Behind this window, two LEDs show a welding clamp's state: open, closed. The operator looks at it from straight ahead, but also from well above or below.

The window goes into the outer face of a black plastic housing, our datum. There is a recess 12.2 mm wide, 13.8 mm high and 0.8 mm deep, with corners of R0.7. In its floor a 10 mm hole goes through the last 0.8 mm of wall. The LED board lies 2.9 mm behind that wall. The window must keep dust and weld spatter out, stay in place for good, and hide the board when the LEDs are off. It carries no load. We need 4,000 a year.

Polycarbonate is clear and tough, and is injection moulded in one shot. A dark tint hides the board and lets the LEDs shine through.

The plate is 12 x 13.6 mm, with 0.1 mm of room all round in the recess, and its 0.8 mm edge lies flush with the housing. From there the face bulges 1.8 mm in an arc over the height, so it turns toward eyes above and below. Across the width it stays straight.

On the back a round boss, 9.9 mm in diameter and 0.7 mm long, drops into the hole. It centres the window and stops just short of the housing's inner wall. The flat rim round it is the surface for the adhesive, which also seals. The gate sits on the boss, where no mark spoils the visible face.

The part in CadQuery (millimetres):

```python
"""LED window. A bulged lens; x runs across its width, y up, z out of the housing.

z = 0 is the floor of the recess, 0.8 under the housing's outer face.
"""

import cadquery as cq

LENS_D = 10
LENS = (12, 13.6, 0.5)
LENS_BULGE = 1.8
LENS_SEAT = 0.8
LENS_BOSS = 0.7

width, height, corner = LENS
half = height / 2

profile = (
    cq.Workplane("YZ")
    .moveTo(half, LENS_SEAT)
    .lineTo(half, 0)
    .lineTo(-half, 0)
    .lineTo(-half, LENS_SEAT)
    .threePointArc((0, LENS_SEAT + LENS_BULGE), (half, LENS_SEAT))
    .close()
    .extrude(width, both=True)
)
outline = (
    cq.Workplane("XY")
    .rect(width, height)
    .extrude(LENS_SEAT + LENS_BULGE)
    .edges("|Z")
    .fillet(corner)
)
boss = cq.Workplane("XY").circle(LENS_D / 2 - 0.05).extrude(-LENS_BOSS)

result = profile.intersect(outline).union(boss)
```
